This lower housing of a turbomolecular pump holds the motor, leads gas from the pump stages to the outlet, and sheds heat to fan air inside a 216 mm circle; 1,000 are needed a year. Measured up from the pump's underside, it meets a bearing cover (71.97 mm spigot, six M5 screws on 110 mm) at 18 mm, a 76.1 mm steel motor core at 60 mm, the upper bearing's carrier (75.97 mm spigot, four M5 on 90 mm) at 113 mm, and a 167.9 mm stator stack with four 3 mm dowels on 160.9 mm at 129 mm, which a casing of 174 mm bore clamps down with six M6 screws on 196 mm. At 44 to 48 mm, an M24 × 1.5 outlet stub, M8 vent plug, eight-pin connector and M12 purge plug enter at -34°, 45°, 90° and 135°, with vacuum inside, 1 bar outside and bakeout at 80 °C. Behind the connector, the motor's leads pass through a grommet made for an 8 mm hole in a 3 mm wall. The temperature sensor's leads and an earth lead come down to the connector from the 113 mm face, where a lead clamp and an earth terminal take M4 screws 63 mm from the axis, at 115° and 170°. A third M4 screw earths the housing from outside, at 115° and 44 mm up.

Both bearings sit in neighbours of this housing, so its 72 and 76 mm bores must share one axis. It is turned from 6061-T6 with both bored in one chucking, then drilled and tapped. A casting would save chips but risk pores in the vacuum wall.

- **Motor seat:** the core is shrunk in, 0.1 mm tight. From 20 to 80 °C aluminium outgrows steel by 76 × 11e-6 × 60 = 0.05 mm, so half the grip remains.
- **Fins:** four grooves, 4 mm wide and 22 mm deep, give 8 × π/4 × (210² − 166²) mm² = 0.10 m² of face.
- **Gas path:** a 148 mm plenum under the stack collects the gas. A 20 mm drilling takes it down to the outlet bore and stays 10 mm inside the groove roots.
- **Top seal:** the O-ring groove runs round the spigot, so the seal works at whatever height the stack leaves the casing.

The part in CadQuery (millimetres):

```python
"""Base."""

from math import cos, radians, sin
import cadquery as cq

COVER_H = 18
BASE_D = 210
BASE_TOP = 120
DECK = 129
MOUTH_D = 174
FOOT_CIRCLE = 196
FOOT_SCREWS = 6
COVER_CIRCLE = 110
COVER_SCREWS = 6
FIN_ROOT_D, FIN_GAP, FIN_LEVELS = 166, 4, range(84, 103, 6)
PLENUM_D, PLENUM_Z, EXHAUST_R, EXHAUST_D = 148, 113, 63, 20
SLIP = 0.1  # stack play
GROOVE = {1.5: (1.15, 2), 2: (1.5, 2.7), 3: (2.3, 4)}  # O-ring cord: groove depth and width
BASE_SEAL_Z = 125.5
OUTLET, VENT, PURGE, SOCKET, EARTH = (-34, 96, 48), (45, 103, 44), (135, 103, 44), (90, 102, 44), (115, 104, 44)
KF_TUBE = 28
STUB_M = 24
STUB_PITCH = 1.5
STUB_THREAD = 28
STUB_LEAD_D = 32
VENT_M, VENT_PITCH, VENT_HEAD, VENT_WAY = 8, 1.25, (22, 10), 5
PURGE_M = 12
PURGE_PITCH = 1.75
PURGE_HEAD = (22, 5)
PLUG_L = 19
PLUG_LEAD = 2.5
PLUG_NECK = 12
SOCKET_HOLES = 24.6
SOCKET_SEAT = 44
CARRIER_CIRCLE = 90
CARRIER_SCREWS = 4
CORE_D = 76
CORE_Z = 60
ROOM_D = 72
SOCKET_BORE, BULKHEAD = 22, 3  # a chamber behind the feedthrough holds the leads' slack, walled off from the spindle
GROMMET_HOLE = 8
DUCT_D, DUCT_SINK = 6, 10  # from the plenum down into the chamber
FLOOR_R, DUCT_ANGLE, CLAMP_ANGLE, BOND_ANGLE = 63, 94, 115, 170  # duct, lead clamp and earth terminal on the plenum's floor
DUCT_L = PLENUM_Z - SOCKET[2]
STAGE_TURN = 45
DOWEL_D = 3
DOWEL_IN = 8.5
NEST_D = 164


def polar(r, angle):
    return r * cos(radians(angle)), r * sin(radians(angle))


def circle_of(d, count, start=0):
    return [polar(d / 2, start + 360 * i / count) for i in range(count)]


def port(angle, radius, z, offset=0):
    """The seat of a radial port in the base, facing outward."""
    return cq.Plane((*polar(radius + offset, angle), z), (0, 0, 1), (*polar(1, angle), 0))


def plenum(angle):
    """A place on the plenum's floor, its x pointing outward."""
    return cq.Plane((*polar(FLOOR_R, angle), PLENUM_Z), (*polar(1, angle), 0), (0, 0, 1))


GROMMET = port(SOCKET[0], ROOM_D / 2, SOCKET[2], BULKHEAD)
DUCT, CLAMP, BOND = plenum(DUCT_ANGLE), plenum(CLAMP_ANGLE), plenum(BOND_ANGLE)
FOOT_HOLES, COVER_HOLES = circle_of(FOOT_CIRCLE, FOOT_SCREWS), circle_of(COVER_CIRCLE, COVER_SCREWS)
CARRIER_HOLES = circle_of(CARRIER_CIRCLE, CARRIER_SCREWS)
DOWEL_R = (NEST_D - SLIP - DOWEL_D) / 2
DOWELS = circle_of(2 * DOWEL_R, 4, STAGE_TURN / 2)
SOCKET_SCREWS = [(i * SOCKET_HOLES / 2, j * SOCKET_HOLES / 2) for i in (-1, 1) for j in (-1, 1)]


def groove(d, root, z, width):
    return [(d, z), (root, z), (root, z + width), (d, z + width)]


def seal_groove(bore, z, cord, play):
    deep, wide = GROOVE[cord]
    return groove(bore - play, bore - 2 * deep, z - wide / 2, wide)


# diameters and heights, up the outside and down the bore, with the chamfers drawn in
BASE = [
    (BASE_D - 1, COVER_H), (BASE_D, COVER_H + 0.5),
    *[p for z in FIN_LEVELS for p in groove(BASE_D, FIN_ROOT_D, z, FIN_GAP)],
    (BASE_D, BASE_TOP - 0.5), (BASE_D - 1, BASE_TOP),
    (MOUTH_D - SLIP, BASE_TOP), *seal_groove(MOUTH_D, BASE_SEAL_Z, 2, SLIP),
    (MOUTH_D - SLIP, DECK - 0.5), (MOUTH_D - SLIP - 1, DECK),
    (PLENUM_D, DECK), (PLENUM_D, PLENUM_Z),
    (CORE_D + 1, PLENUM_Z), (CORE_D, PLENUM_Z - 0.5),
    (CORE_D, CORE_Z), (ROOM_D, CORE_Z),
    (ROOM_D, COVER_H + 1.5), (ROOM_D + 3, COVER_H),
]


def turned(section):
    """A section revolved about Z."""
    return (
        cq.Workplane("XZ")
        .polyline([(d / 2, z) for d, z in section])
        .close()
        .revolve(360, (0, 0, 0), (0, 1, 0))
    )


def holes(face, places, d, depth):
    """Drills for holes sunk from a plane that faces out of the part."""
    return cq.Workplane(face).pushPoints(places).circle(d / 2).extrude(-depth)


def top(z):
    return cq.Plane((0, 0, z), (1, 0, 0), (0, 0, 1))


MIDDLE = [(0, 0)]
BASE_HOLES = [
    (top(BASE_TOP), FOOT_HOLES, 5, 16.4, 6, 1, 16),
    (top(DECK), DOWELS, DOWEL_D + SLIP, DOWEL_IN),
    (top(PLENUM_Z), CARRIER_HOLES, 4.2, 15, 5, 0.8, 12),
    (top(PLENUM_Z), [polar(EXHAUST_R, OUTLET[0])], EXHAUST_D, PLENUM_Z - OUTLET[2]),
    (top(PLENUM_Z), [polar(EXHAUST_R, VENT[0])], 8, PLENUM_Z - VENT[2] + VENT_WAY),
    (port(*OUTLET), MIDDLE, STUB_M - STUB_PITCH, OUTLET[1] - EXHAUST_R + EXHAUST_D / 2 + 2, STUB_M, STUB_PITCH, STUB_THREAD + 3),
    (port(*VENT, -PLUG_LEAD), MIDDLE, 6.8, VENT[1] - PLUG_LEAD - EXHAUST_R, VENT_M, VENT_PITCH, PLUG_L),
    (port(*PURGE, -PLUG_LEAD), MIDDLE, 10.2, PURGE[1] - ROOM_D / 2, PURGE_M, PURGE_PITCH, PLUG_L + 1),
    (GROMMET, MIDDLE, GROMMET_HOLE, BULKHEAD + 2),
    (port(*SOCKET), SOCKET_SCREWS, 2.5, 10, 3, 0.5, 8),
    *[(face, MIDDLE, 3.3, 13, 4, 0.7, 11) for face in (port(*EARTH), BOND, CLAMP)],
    (cq.Plane((0, 0, COVER_H), (1, 0, 0), (0, 0, -1)), COVER_HOLES, 4.2, 15, 5, 0.8, 12)]
BASE_SEATS = [(OUTLET, KF_TUBE, 0), (SOCKET, SOCKET_SEAT, 0), (VENT, VENT_HEAD[0] + 2, 0), (PURGE, PURGE_HEAD[0] + 2, 0),
              *[(where, PLUG_NECK + 2 * GROOVE[2][1], GROOVE[2][0]) for where in (VENT, PURGE)],
              (VENT, VENT_M + 0.5, PLUG_LEAD), (PURGE, PURGE_M + 0.5, PLUG_LEAD), (EARTH, 14, 0),
              (SOCKET, SOCKET_BORE, SOCKET[1] - ROOM_D / 2 - BULKHEAD)]

base = turned(BASE)
for where, d, deep in BASE_SEATS:
    base = base.cut(cq.Workplane(port(*where, -deep)).circle(d / 2).extrude(BASE_D / 2))

# leads the stub's O-ring in
stub_lead = cq.Solid.makeCone(
    0,
    STUB_LEAD_D / 2,
    STUB_LEAD_D / 2,
    cq.Vector(*polar(BASE_D / 2 - STUB_LEAD_D / 2, OUTLET[0]), OUTLET[2]),
    cq.Vector(*polar(1, OUTLET[0]), 0),
)
base = base.cut(cq.Workplane(obj=stub_lead))

base = base.copyWorkplane(cq.Workplane(DUCT)).pushPoints(MIDDLE).cskHole(DUCT_D, DUCT_SINK, 90, DUCT_L)

for face, places, d, depth, *thread in BASE_HOLES:
    base = base.cut(holes(face, places, d, depth))
    if thread:
        base = base.cut(holes(face, places, thread[0], thread[2]))

result = base
```
